This shaft hangs under the turntable of a wafer grinder and joins it to the belt pulley that turns it, ±120 degrees. Twelve cables and hoses pass down through it and twist as it turns.

Heights count downward from the shaft's seat in the turntable's hub. That seat is a recess of 110 mm diameter, 8 deep, with a 70 mm hole in the middle. The pulley has the same recess, facing up, with its floor at 388. The belt's middle runs at 394, on a pitch radius of 114.6 mm. No bearing supports the lower end.

A rubber plug made for a 70 mm pipe grips the lines between 23 and 48. The shaft turns inside a 236 mm bore of the machine's bed.

Peak torque is 160 N m. The place is dry, at 20 to 25 °C. The shaft goes on from below before the turntable is lowered into the machine; the pulley must come off from below afterwards. One per machine, 60 a year.

Since the lines must pass, the shaft is a tube: bore 70 to suit the plug, outside 110 to suit both recesses, with 0.05 mm of play so that it slips in. Its length is 388 mm. I turn it from C45 and blacken it, which is enough in a dry place.

Pretension aside, the belt pulls sideways with 160 / 0.1146 = 1400 N at the free end. At the mouth of the hub's recess, 386 mm higher, that bends the shaft with 540 N m, or about 5 MPa. Bending moves the end only 0.02 mm, so the belt stays in line without a lower bearing.

The 20 mm wall is far more than the torque needs, but it makes room for threads in the end faces. Three M8 on a 92 mm circle at each end hold hub and pulley, with about 5 mm of steel round each thread. At peak torque each bolt's share is 160 / 0.046 / 3 = 1160 N.

Chamfers of 1.5 mm lead the ends into their recesses.

The model, in CadQuery:

```python
"""Index shaft. z counts up from the floor under the machine: the seat in the turntable's hub is at z = 733, the pulley's at z = 345."""

import cadquery as cq

PITCH = {2: 0.4, 3: 0.5, 4: 0.7, 5: 0.8, 6: 1, 8: 1.25, 10: 1.5, 12: 1.75, 16: 2, 24: 3}
RUN = 0.05
PLINTH_Z = (70, 170)
PAD_T = 20
CHUCK_ANGLES = (-90, 30, 150)
BED_Z = (PLINTH_Z[1] + PAD_T, 700)
TABLE_BEARING = (160, 295, 35)
BEARING_TOP = BED_Z[1] + TABLE_BEARING[2]
TABLE_SPIGOT_Z = BEARING_TOP - 10
INDEX_SHAFT, INDEX_BORE, INDEX_BOLT_D, INDEX_SHAFT_Z = 110, 70, 92, (345, TABLE_SPIGOT_Z + 8)
INDEX_SHAFT_BOLTS = (8, 70, 55)  # m, length, grip from the head's seat to the start of the thread
INDEX_PULLEY_BOLTS = (8, 30, 20)


def core_size(d, pitch):
    return round(d - pitch + 0.01, 1)


def tapped(screws, z, way):
    """Tapped holes on the bolt circle, from z up (way 1) or down (way -1); they are drilled two pitches deeper."""
    m, length, grip = screws
    pitch = PITCH[m]
    depth = length - grip + 2 * pitch
    mouths = (
        cq.Workplane("XY", origin=(0, 0, z))
        .polarArray(INDEX_BOLT_D / 2, CHUCK_ANGLES[1], 360, 3)
    )
    thread = mouths.circle(m / 2).extrude(way * depth)
    core = mouths.circle(core_size(m, pitch) / 2).extrude(way * (depth + 2 * pitch), combine=False)
    return thread.union(core)


shaft = (
    cq.Workplane("XY", origin=(0, 0, INDEX_SHAFT_Z[0]))
    .circle((INDEX_SHAFT - RUN) / 2)
    .circle(INDEX_BORE / 2)
    .extrude(INDEX_SHAFT_Z[1] - INDEX_SHAFT_Z[0])
    .faces("|Z")
    .edges()
    .chamfer(1.5)
    .cut(tapped(INDEX_SHAFT_BOLTS, INDEX_SHAFT_Z[1], -1))
    .cut(tapped(INDEX_PULLEY_BOLTS, INDEX_SHAFT_Z[0], 1))
)

result = shaft
```
